Design the button with which a child switches a toy robot on. It sits at the back of the white head and works a small slide switch inside. Datum: the middle of the head's seam; y to the rear, z up.

- The switch's lever is 1.5 mm wide and 2 high, and reaches from y = 22.1 to 26.1. Its middle is at z = 3.1 for off and 5.1 for on.
- The switch's holder ends at y = 23.2. The head's wall lies between y = 26.7 and 28.2 near the seam. Above z = 3.5 it curves forward: its inside is at y = 26.0 at the notch's top, and at y = 24.87 at z = 10.5.
- The notch in the wall runs from z = 0 to 7.75. It is 5.5 wide at the top and 6.5 at the bottom.
- The finger pushes with about 2 N.
- The notch must stay covered in both positions, and the button must not come out through it.
- 200,000 a year.

The button has two jobs, a grip outside and a shutter inside, and one white ABS moulding does both.

The shutter is a plate 7.4 x 10.8 mm and 1.2 thick, between holder and wall. It is wider than the notch at its widest, so the button can't be pulled out. At off it reaches 0.75 mm above the notch, and at on 0.3 mm below it, so no gap opens. At on its top edge stands at z = 10.5 and keeps 0.27 mm from the curved wall, so the plate can't be made thicker toward the rear.

The grip is 5 x 4.8 mm and stands 3.6 mm out from the head, with its end edges rounded by 0.5. At the top of its travel it keeps 0.25 mm from the notch's edge, so the switch ends the movement.

The socket is 0.03 mm smaller than the lever each way and is pressed on. It holds 2.7 mm of the lever's length, and the shutter keeps it there.

CAD program (FreeCAD, mm):

```python
"""Power slider. x and y are the brief's; z = 0 is the button's middle, which lies at the brief's z = 3.1 for off and 5.1 for on."""

import math
import FreeCAD as App
import Part
from FreeCAD import Vector

RIB = 1.2
FINE_DRAFT = 0.6
PINCH = 0.03
TAB_W = 5
TAB_H = 4.8
TAB_END = 31.8
SWITCH_Y = 17.6
SWITCH_H = 4.5
SWITCH_TRAVEL = 2
LEVER = (2, 1.5, 4)


def tan(degrees):
    return math.tan(math.radians(degrees))


def blade(y, size, length, draft=FINE_DRAFT):
    """A rib or pocket along y; size: its start, along x and z."""
    rings = []
    for run in (0, length):
        a = size[0] / 2 + run * tan(draft)
        b = size[1] / 2 + run * tan(draft)
        rings.append(Part.makePolygon([Vector(i * a, y + run, j * b)
                                       for i, j in ((-1, -1), (1, -1), (1, 1), (-1, 1), (-1, -1))]))
    return Part.makeLoft(rings, True, True)


SLIDER_Y = SWITCH_Y + SWITCH_H + 1.3

# the shutter behind the notch also keeps it on the lever
width, height = TAB_W + 2.4, TAB_H + 2 * SWITCH_TRAVEL + 2
shutter = Part.makeBox(width, RIB, height, Vector(-width / 2, SLIDER_Y, -height / 2))
corners = [e for e in shutter.Edges if abs(e.CenterOfMass.y - SLIDER_Y - RIB / 2) < 0.01]
shutter = shutter.makeFillet(0.8, corners)

tab = blade(SLIDER_Y + RIB, (TAB_W, TAB_H), TAB_END - SLIDER_Y - RIB, -FINE_DRAFT)
slider = shutter.fuse(tab).removeSplitter()
slider = slider.makeFillet(0.5, [e for e in slider.Edges if abs(e.CenterOfMass.y - TAB_END) < 0.01])
slider = slider.cut(blade(SLIDER_Y, (LEVER[1] - PINCH, LEVER[0] - PINCH), LEVER[2] + 2, 0))

result = slider
Part.show(result)
```
